Two rim clamps lock a rotary table at any angle while it is being milled on. In each one, this part presses the table's rim down onto the body's flat seat.

Take heights from that seat and radii from the table's axis.
- Table: rim at 55 mm radius, with a groove 4 mm deep between heights of 9 and 13 mm. The rim below the groove carries a degree scale, which must not be rubbed.
- Body: M6 hole at 61 mm radius, in a flat level with the seat. Behind it is a straight slot across the radius, 1 mm deep and 30 mm long, from 65.1 to 67.6 mm.
- Bolt: M6 with a 10 mm head on a shim, turned by hand, pulling with up to 2.4 kN.

The rim needs 1.1 kN from each clamp. Coolant and chips are constant. With two per table, that makes 3,000 a year.

The shoe is a small lever, with its heel in the body's slot and its toe in the rim groove. They bear 6 mm and 7 mm from the bolt, so the toe gets 2.4 x 6/13 = 1.1 kN.

The heel also stops the shoe from swivelling with the bolt onto the scale. It is 1.5 mm high in a 1 mm slot, which holds the underside 0.5 mm off the flat. The block's inner face stands 0.5 mm clear of the rim.

The toe reaches 2 mm over the lip and is 3.7 mm thick, to enter the 4 mm groove. Because the rim is round, a 23 mm long toe still has 0.8 mm of lip under its corners. Bending at its root is 1,100 x 1.5/52.5 = 31 MPa. The heel presses with 1,300 N over 23 x 1 mm, or 57 MPa.

C45 carries both easily. The open steps are milled from square bar, then plated.

CAD program (CadQuery, mm):

```python
"""Clamp shoe.

X runs outward from the bolt's axis, and Z up from the floor of the body's slot, 1 mm below the seat.
SEAT_Z, GROOVE_Z and SHOE_Z are heights above the body's base.
"""

import cadquery as cq

EDGE = 0.5
SEAT_Z = 49
GROOVE_Z = 58
SHOE_L, SHOE_H, SHOE_IN, SHOE_OUT = 23, 13.7, -5.5, 6.5
SHOE_TOE, HEEL_W, HEEL_H, SHOE_HOLE_D = -8, 1, 1.5, 6.4
SHOE_Z = SEAT_Z - 1

toe, heel = GROOVE_Z - SHOE_Z, SHOE_OUT - HEEL_W
shoe = (
    cq.Workplane("XZ")
    .polyline([(SHOE_OUT, 0), (SHOE_OUT, SHOE_H), (SHOE_TOE, SHOE_H), (SHOE_TOE, toe), (SHOE_IN, toe),
               (SHOE_IN, HEEL_H), (heel, HEEL_H), (heel, 0)])
    .close()
    .extrude(SHOE_L / 2, both=True)
    .faces(">Z").edges().chamfer(EDGE)
    .faces(">Z").workplane(origin=(0, 0, 0)).hole(SHOE_HOLE_D)
)

result = shoe
```
